Where a rover's arm bends, its cables hang in a free loop. The loop's far end is held by a P-clip, and this small part holds that clip clear of the elbow's round cover.

- The cover is a nylon cylinder of 50 mm radius, 42 mm long. It has a thin wall that can't take a screw.
- Take x along the cover from the middle of its length, y across, and z out from its axis.
- The clip needs a flat seat at z = 65 mm. Its screw, a 4.2 x 13 mm tapping screw through a 2 mm band, stands at x = -10, y = 5.5 mm.
- The bundle is 10 mm thick, its middle 7 mm above the seat. Allow a 50 N tug in any direction.
- Cables rub past it at every bend, so nothing sharp.
- Dust and sun; one needed each year.

The thin cover can't hold a screw, so I bond a block to it and put the screw in the block. PA12 sintered from powder gives the hollow face directly and takes a tapping screw well.

The underside is hollowed to 50.1 mm radius, a close fit on the cover for the adhesive. The block is 40 x 30 mm, just shorter than the cover. A 50 N tug acts 22 mm above the joint and gives 1.1 Nm. Over the narrow way, 40 x 30² / 6 = 6,000 mm³, that is only 0.2 MPa in the bond.

Between the seat and the cover there are about 15 mm of nylon. The pilot hole is 3.3 mm and 12.5 mm deep, so 11 mm of the screw bites, over two and a half diameters, and the hole stays blind.

The corners have a 9 mm radius and the top edge 5 mm, for the cables.

The model, in FreeCAD:

```python
"""Cable guide. Sits on the elbow's round cover, whose axis is x; z points out from it. Carries the clip that ends the elbow's cable loop."""

import FreeCAD as App
import Part
from FreeCAD import Vector

NX = Vector(-1, 0, 0)
NZ = Vector(0, 0, -1)
PILOT, PILOT_DEPTH = {2.9: 2.3, 4.2: 3.3}, {2.9: 9, 4.2: 12.5}  # for thread-forming screws; in nylon they engage 2 d or more
GUIDE_TOP = 65
GUIDE_CLIP = (-10, 5.5)


def slab(width, height, radius, bottom, thickness):
    box = Part.makeBox(width, height, thickness, Vector(-width / 2, -height / 2, bottom))
    upright = [e for e in box.Edges if e.BoundBox.ZLength > thickness / 2]
    return box.makeFillet(radius, upright)


p = slab(40, 30, 9, GUIDE_TOP - 19, 19)
p = p.makeFillet(5, [e for e in p.Edges if e.CenterOfMass.z > GUIDE_TOP - 0.01])

# The cover's axis runs towards -x, which keeps the cylinder's seam below the part
cover = Part.makeCylinder(100.2 / 2, 42, Vector(21, 0, 0), NX)
pilot = Part.makeCylinder(PILOT[4.2] / 2, PILOT_DEPTH[4.2], Vector(*GUIDE_CLIP, GUIDE_TOP), NZ)
p = p.cut(cover).cut(pilot).removeSplitter()

result = p
Part.show(result)
```
